This cover closes the front of a robot's chest on the right side; the left is open to view. It turns with the chest and carries only itself, a dish and a hem.

Datum: the shoulder axis in the body's middle plane, 1,345 above the deck. Sizes in mm.

- The back cover meets it in the upright plane through the axis, its 1.35 lip reaching 3 forward. Its M4 screws stand 6 out of that plane, 80 out, at 105 and 295 below the axis.
- A half dish of radius 42.9 is glued in round the loudspeaker's centre, 82 below the axis. Its floor is 60 forward.
- A glued hem continues the cover from 326 below; its edge is hollowed inside for 3, leaving 1.35.
- Valve knobs at the middle reach 43 forward, 228 below.
- The shoulder needs a side opening of radius 38 round the axis.
- A bearing cover 44 across rises through the top, 62 out.
- The arm's cover comes to 144 out.

Dry hall, five yearly.

So many openings and seats in one curved skin would make an expensive mould for five a year. The cover is printed in PA12 with a 3 mm wall, then filled and painted.

Two 14 mm lugs run back to the seam and take 6 mm threaded inserts. Tongues 3 mm long and 1.35 thick run along the seam and the lower edge. They slip under the lips of back cover and hem, so both joints stay flush.

The dish sits in a half-round socket of radius 43 with a 3 mm rim, which leaves 0.1 for glue.

A flat wall closes the shell in the middle plane. Its window steps forward to 46 at the valve knobs, 3 mm clear of them, and is narrower just above and below. At the dish the socket's cut takes the flat wall away too, so there the opening reaches forward to the dish's floor, at 60. The top opening extends 88 out, 4 mm past the bearing cover. The side is 140 out, which leaves 4 to the arm.

CAD program (CadQuery, mm):

```python
"""Chest shell front.

The origin is on the deck in the body's middle plane, 32 behind the shoulder axis; -y is forward, -x out to the robot's right, z up.
"""

import math
import cadquery as cq

SPEAKER_Z = 1263
SHOULDER = (195, -32, 1345)
WALL = 3
POST_D = 14
INSERT_D = 5
INSERT_L = 6
LAP, LAP_PLAY = 3, 0.3  # at each seam the inner half of one wall laps under the outer half of the other
CHEST_ROWS = [(975, 112, -96, 66, 3.6), (992, 129, -115, 77, 3.8), (1014, 137, -127, 83, 4), (1045, 139, -131, 86, 4), (1110, 140, -133, 88, 4), (1220, 140, -131, 88, 4), (1305, 140, -124, 86, 4), (1392, 138, -117, 82, 4)]
CHEST_LUGS = [(-80, 1050), (-80, 1240)]
DISH_R = 43
DISH_Y = -92
HEM_Z = 1019
ARMHOLE_R, ARMHOLE_BACK = 38, 54  # from the shoulder's axis; the raised and spread arm's shell dips into the hole's back
TOP_R = 30


def section(z, w, front, back, n):
    """A superellipse across Z."""
    mid, edges = (front + back) / 2, []
    turns = [k * math.pi / 400 for k in range(401)]
    rise = [abs(math.sin(t)) ** (2 / n) if 0 < k < 400 else 0 for k, t in enumerate(turns)]
    for high in (back - mid, front - mid):
        fine = [cq.Vector(w * math.copysign(abs(math.cos(t)) ** (2 / n), math.cos(t)), mid + high * r, z) for t, r in zip(turns, rise)]
        run = [0]
        for a, b in zip(fine, fine[1:]):
            run.append(run[-1] + (b - a).Length)
        points = [fine[0]]
        for k in range(1, 12):
            s = run[-1] * k / 12
            i = max(j for j, r in enumerate(run) if r <= s)
            points.append(fine[i] + (fine[i + 1] - fine[i]) * ((s - run[i]) / (run[i + 1] - run[i])))
        points.append(fine[-1])
        ways = [cq.Vector(0, way * high, 0).normalized() * (run[-1] / 12) for way in (1, -1)]
        edges.append(cq.Edge.makeSpline(points, tangents=ways, parameters=[float(k) for k in range(13)], scale=False))
    return cq.Wire.assembleEdges(edges)


def rounded(row, depth):
    """Rows that close the top with an edge of radius depth."""
    z, w, front, back, n = row
    out = []
    for f in (0.06, 0.2, 0.3, 0.4, 0.5, 0.6, 0.7, 0.8, 0.87, 0.93, 0.97, 0.99, 1):
        edge = depth * (1 - f)
        out.append((z - depth * (1 - math.sqrt(1 - f * f)), w - edge, front + edge, back - edge, n))
    return out[::-1]


def even(rows):
    """Rows at even steps, on curves that pass through the given ones and never overshoot them."""
    steps = [math.hypot(b[0] - a[0], max(abs(v - u) for u, v in zip(a[1:4], b[1:4]))) for a, b in zip(rows, rows[1:])]
    rates = [[(v - u) / h for u, v in zip(a, b)] for a, b, h in zip(rows, rows[1:], steps)]
    slopes = [rates[0], *([2 * p * q / (p + q) if p * q > 0 else 0 for p, q in zip(a, b)] for a, b in zip(rates, rates[1:])), rates[-1]]
    out, count = [], min(max(round(sum(steps) / 12), 12), 40)
    for i in range(count):
        s, k = i * sum(steps) / (count - 1), 0
        while k < len(steps) - 1 and s > steps[k]:
            s, k = s - steps[k], k + 1
        t, h = s / steps[k], steps[k]
        out.append([(1 + 2 * t) * (1 - t) ** 2 * a + t * (1 - t) ** 2 * h * p + t * t * (3 - 2 * t) * b + t * t * (t - 1) * h * q for a, b, p, q in zip(rows[k], rows[k + 1], slopes[k], slopes[k + 1])])
    return out


def standing(rows, wall=0):
    """A smooth solid through rows (z, half width, front, back, fullness). With wall: the room inside it, which runs past the open lower end."""
    inner = []
    for k, (z, w, front, back, n) in enumerate(rows):
        a, b = rows[max(k - 1, 0)], rows[min(k + 1, len(rows) - 1)]
        dw, df, db = (wall * math.hypot(1, (b[i] - a[i]) / (b[0] - a[0])) for i in (1, 2, 3))
        inner.append((z, w - dw, front + df, back - db, n))
    if wall:
        inner[0] = (inner[0][0] - 1, *inner[0][1:])
    top = (inner[-1][0] - wall, *inner[-1][1:])
    inner = inner[:-1] + rounded(top, TOP_R - wall)
    return cq.Workplane(obj=cq.Solid.makeLoft([section(*r) for r in even(inner)]))


def slab(axis, *levels):
    plane = {"x": "YZ", "y": "ZX", "z": "XY"}[axis]
    return cq.Workplane(plane).workplane(offset=min(levels)).rect(3000, 3000).extrude(max(levels) - min(levels))


def chest_form(wall):
    neckline = cq.Workplane("XZ", origin=(0, 200, 1562)).circle(190 + wall).extrude(400)
    return standing(CHEST_ROWS, wall).cut(slab("x", -wall, 500)).cut(neckline)


def tongue(shell, core, axis, level, side):
    """Keeps one side of a seam, and the inner half of the wall beyond it. core is the shell's body, so far under its skin."""
    kept = shell.cut(slab(axis, level - side * LAP, level - side * 1000))
    return kept.cut(slab(axis, level, level - side * (LAP + 1)).cut(core))


# the hollow shell, with the speaker dish's seat and the posts left standing in it
dish_seat = cq.Workplane("XZ", origin=(0, DISH_Y, SPEAKER_Z)).circle(DISH_R + WALL).extrude(60)
lugs = cq.Workplane("XZ", origin=(0, 200, 0)).pushPoints(CHEST_LUGS).circle(POST_D / 2).extrude(400)
shell = chest_form(0).cut(chest_form(WALL).cut(dish_seat).cut(lugs))

# openings: speaker, middle wall, neck and armhole
speaker = cq.Workplane("XZ", origin=(0, -50, SPEAKER_Z)).circle(DISH_R).extrude(100)
middle = (
    cq.Workplane("YZ", origin=(-WALL - 1, 0, 0))
    .polyline([(-68, 960), (58, 960), (58, 985), (66, 998), (66, 1012), (79, 1060), (79, 1260), (68, 1400), (-64, 1400), (-64, 1135), (-78, 1135), (-78, 1100), (-64, 1100), (-64, 1010)])
    .close()
    .extrude(WALL + 2)
)
neck = cq.Workplane("XY", origin=(-29, 2, 1360)).rect(118, 132).extrude(40).edges("|Z").fillet(14)
armhole = (
    cq.Workplane("YZ", origin=(-150, SHOULDER[1] + (ARMHOLE_BACK - ARMHOLE_R) / 2, SHOULDER[2]))
    .slot2D(ARMHOLE_R + ARMHOLE_BACK, 2 * ARMHOLE_R)
    .extrude(30)
)
shell = shell.cut(speaker).cut(middle).cut(neck).cut(armhole)

# The hem is printed apart and bonded on, for the printer's height
core = chest_form((WALL + LAP_PLAY) / 2)
shell = tongue(shell, core, "z", HEM_Z, 1)

seam = SHOULDER[1]
half = tongue(shell, core, "y", seam - LAP, -1)
inserts = cq.Workplane("XZ", origin=(0, seam, 0)).pushPoints(CHEST_LUGS).circle(INSERT_D / 2).extrude(INSERT_L + 2)

result = half.cut(inserts)
```
